Fuses and plugs of an outdoor robot sit in a shielded metal box, and this lid closes the window above them. The window is 106 x 96 mm with 6 mm corners, centred in a box top of 132 x 150 mm that is only 1 mm thick. M3 nuts are pressed into that top, 40 mm either side of the centre along the 106 mm direction and 55 mm along the other. A foam gasket lies between, squeezed to 1 mm. The lid must keep spray out, complete the box's screening against the field of a live line, and come out through an opening of 186 x 140 mm. 80 a year are needed.

Screening asks for metal, and the gasket asks for a flat face, so the lid is a plain plate, laser cut from 5052 sheet. It needs no bend and no tool.

The box top is thin and gives way under the foam, so the lid has to be the stiff side. It is 2 mm thick, which makes it eight times as stiff as the 1 mm top. That spreads the pressure of four screws along edges up to 110 mm long between them.

At 120 x 124 mm it overlaps the window by 7 mm at the sides and 14 mm at the ends. The screws stand in the wider ends, outside the window, and the gasket passes round them. The lid fits through the 186 x 140 mm opening without tilting. The corners are rounded to 8 mm.

CAD program (build123d, mm):

```python
"""Box lid."""

from functools import cache
from build123d import *

CLEAR = {2: 2.4, 2.5: 2.9, 3: 3.4, 4: 4.5, 5: 5.5, 6: 6.6, 10: 11}
GASKET_T = 1.5
BOX_WINDOW = (106, 96)
BOX_LID = (120, 124, 2)
BOX_LID_SCREWS = (80, 110)


def box_lid_screws(z):
    return [(a * BOX_LID_SCREWS[0] / 2, b * BOX_LID_SCREWS[1] / 2, z) for a in (-1, 1) for b in (-1, 1)]


@cache
def make_box_lid(gasket=False):
    """Over the fuses and plugs; it comes out through the 186 x 140 opening. Its gasket has the same outline."""
    with BuildPart() as lid:
        with BuildSketch():
            RectangleRounded(*BOX_LID[:2], 8)
            with Locations(box_lid_screws(0)):
                Circle(CLEAR[3] / 2, mode=Mode.SUBTRACT)
            if gasket:
                RectangleRounded(*BOX_WINDOW, 6, mode=Mode.SUBTRACT)
        extrude(amount=GASKET_T if gasket else BOX_LID[2])
    return lid.part


result = make_box_lid()
```
